- A vibrating toy of 54 g stands on three of these and must creep forward on them.
- Datum: the axis of a 3 mm screw, at the flat underside of the deck. The screw's head is 5.7 mm across and clamps upward.
- Two ribs, 1.0 mm apart and 1 mm high, stand 3.0 to 4.2 mm behind the axis, to stop it turning.
- The table is 29 mm below the datum.
- Worst load: about 1.8 N upward at the foot, 113 times a second.
- It must slide on a smooth table without catching.
- A child bends it by hand to correct the course, and the new shape must stay.
- Indoors, handled with bare fingers.
- Needed: 60,000 a year.

Springing millions of times and yet keeping a hand-made bend calls for metal wire. I use 0.6 mm stainless spring wire, which needs no coating against damp fingers. A wire former makes the whole leg in one run.

A flat eye, 3.2 mm inside, goes round the screw. A short arm runs back between the ribs, with 0.2 mm of play each side. The wire then turns down and leans back 6°, so the foot stands 7.8 mm behind the screw. Pressed down, the leg flexes and pushes the toy forward. The foot is an upright loop, 4.4 mm across, that slides like a runner and has no cut end on the table. The cut end stands 3.5 mm above it, within reach of the child's fingers. Left square, it could scratch a child who bends the leg, so its edge is rounded by 0.15 mm and must be free of burrs.

The deck supports the arm up to the bend. From there the lever to the foot is 4 mm: 1.8 × 4 = 7.2 N·mm, or 340 MPa in straight wire. The bend is tight, 1.3 mm in radius at the middle of the wire, which makes it 1.21 times as much on the inside: 410 MPa. Friction can more than double it, so fatigue life is to be tested.

The model, in CadQuery:

```python
"""Leg. The origin is on the screw's axis in the middle of the wire, 0.3 mm below the deck's underside; +x points to the rear, +z up."""

from math import acos, cos, degrees, radians, sin
import cadquery as cq

DECK_Z = 29
WIRE_D, LOOP_R, KINK_R, LOOP_ANGLE, ARM_L = 0.6, 1.9, 1.3, 285, 0.9
KINK_ANGLE = degrees(acos(KINK_R / (KINK_R + LOOP_R)))
NECK = (KINK_R + LOOP_R) * sin(radians(KINK_ANGLE))  # from a loop's centre to the straight wire
END_R = 0.15  # on the foot's cut end, which a child can touch: free of burrs
LEG_LEAN = 6
LEG_Z = DECK_Z - WIRE_D / 2
LEG_L = (LEG_Z - KINK_R * (1 - sin(radians(LEG_LEAN))) - LOOP_R - WIRE_D / 2) / cos(radians(LEG_LEAN)) - NECK


def polar(start, distance, angle):
    return (start[0] + distance * cos(radians(angle)), start[1] + distance * sin(radians(angle)))


def arc(path, centre, radius, start_angle, arc_angle):
    return path.threePointArc(
        polar(centre, radius, start_angle + arc_angle / 2),
        polar(centre, radius, start_angle + arc_angle),
    )


def add_loop(path, start, heading):
    """The kink and the loop that end a straight wire, which arrives at start in the direction heading."""
    path = arc(path, polar(start, KINK_R, heading - 90), KINK_R, heading + 90, -KINK_ANGLE)
    return arc(path, polar(start, NECK, heading), LOOP_R, heading - 90 - KINK_ANGLE, LOOP_ANGLE)


def drawn_wire(path):
    """The wire along a path that starts at the outer end of the arm."""
    return cq.Workplane("YZ", origin=(NECK + ARM_L, 0, 0)).circle(WIRE_D / 2).sweep(path.wire())


# The flat eye round a screw at the origin, and the short arm that leaves it along +x
eye = cq.Workplane("XY").moveTo(NECK + ARM_L, 0).lineTo(NECK, 0)
eye = add_loop(eye, (NECK, 0), 180)

hip_centre = (NECK + ARM_L, -KINK_R)
hip_end = polar(hip_centre, KINK_R, LEG_LEAN)
shank_end = polar(hip_end, LEG_L, LEG_LEAN - 90)
side = arc(cq.Workplane("XZ").moveTo(NECK + ARM_L, 0), hip_centre, KINK_R, 90, LEG_LEAN - 90)
side = add_loop(side.lineTo(*shank_end), shank_end, LEG_LEAN - 90)

leg = drawn_wire(eye).union(drawn_wire(side))
# The lower of the two cut ends is the foot's; the screw's head covers the other
leg = leg.faces("%PLANE").faces("<Z").edges().fillet(END_R)

result = leg
```
